When a robot stops hard, a 300 mm wafer can slide on its carrying blade. Four small stops round the rim have to hold it; design the stop.

Heights are from the blade's top face. The stop's axis is 152.75 mm from the wafer's taught centre, and the rim must be stopped 150.5 mm from that centre. The wafer lies from 0.3 to 1.075 mm up. It may be set down with its rim up to 0.8 mm too far out at the stop, and must then slide down into place. The blade, of alumina, offers a blind hole 3.2 mm across and 1.2 mm deep, with a 0.2 mm chamfer at its mouth; soft adhesive needs room in it. Stay under 2 mm high.

The push is up to 1.7 N, sideways. Wafers come at up to 400 °C and must pick up no metal. Yearly need: 2,400.

I make the pin from silicon carbide, pressed near its shape, sintered and ground all over, with 0.05 mm of polished vapour-deposited carbide on the head.

The axis and the stopping circle are 2.25 mm apart, so the head is 4.5 mm across when coated and 4.4 mm bare. Its flank stays upright to 0.74 mm, just above the middle of the wafer's rim at 0.69 mm, so the push is square and the wafer does not ride up. Above that, a lead-in 0.9 mm wide and 0.55 mm high covers the 0.8 mm of misplacement. Both its ends are rounded by 0.1 mm. The coated top is at 1.4 mm.

The stem is 3.1 mm across, which leaves 0.05 mm all round for adhesive. It is 1.1 mm long and stops 0.1 mm short of the floor, so the head's shoulder seats on the blade and sets the height. At 1.7 N the stem sees under 1 MPa.

The model, in FreeCAD:

```python
"""Stop pin."""

import math

import FreeCAD as App
import Part
from FreeCAD import Vector

COAT = 0.05  # polished vapour-deposited SiC on the head, which is drawn bare
ENTRY_CHAMFER = 0.1  # at the stem's end, and where the stem widens into the head
BOND_LINE = 0.1  # room for adhesive between the stem's end and the hole's floor
STOP_D = 4.5
STOP_HEIGHT = 1.4
LEAD_WIDTH, LEAD_HEIGHT = 0.9, 0.55
LEAD_R = 0.1  # blends both ends of the lead-in
STEM_HOLE_D, STEM_HOLE_DEPTH = 3.2, 1.2  # blind
STEM_PLAY = 0.1  # room for adhesive, off the stem's diameter


def section(profile):
    """Half section of a round shape, through points (radius, height); a third number rounds that corner."""
    bottom, top = Vector(0, 0, profile[0][1]), Vector(0, 0, profile[-1][1])
    corners = [bottom, *[Vector(point[0], 0, point[1]) for point in profile], top]
    edges = []
    last = bottom
    for i, point in enumerate(profile, 1):
        corner = corners[i]
        if len(point) == 3:
            blend = point[2]
            back = (corners[i - 1] - corner).normalize()
            ahead = (corners[i + 1] - corner).normalize()
            half_angle = back.getAngle(ahead) / 2
            setback = blend / math.tan(half_angle)
            start, end = corner + back * setback, corner + ahead * setback
            middle = corner + (back + ahead).normalize() * (blend / math.sin(half_angle) - blend)
            edges += [Part.makeLine(last, start), Part.Arc(start, middle, end).toShape()]
            last = end
        else:
            edges.append(Part.makeLine(last, corner))
            last = corner
    edges += [Part.makeLine(last, top), Part.makeLine(top, bottom)]
    return Part.Face(Part.Wire(edges))


def stop_profile():
    """From the stem's end, which stays clear of the floor so that the head seats, up to the top."""
    stem, end = (STEM_HOLE_D - STEM_PLAY) / 2, BOND_LINE - STEM_HOLE_DEPTH
    head, top = STOP_D / 2 - COAT, STOP_HEIGHT - COAT
    return [(stem - ENTRY_CHAMFER, end), (stem, end + ENTRY_CHAMFER), (stem, -ENTRY_CHAMFER), (stem + ENTRY_CHAMFER, 0),
            (head, 0), (head, top - LEAD_HEIGHT, LEAD_R), (head - LEAD_WIDTH, top, LEAD_R)]


profile = stop_profile()

result = section(profile).revolve(Vector(0, 0, 0), Vector(0, 0, 1), 360)
Part.show(result)
```
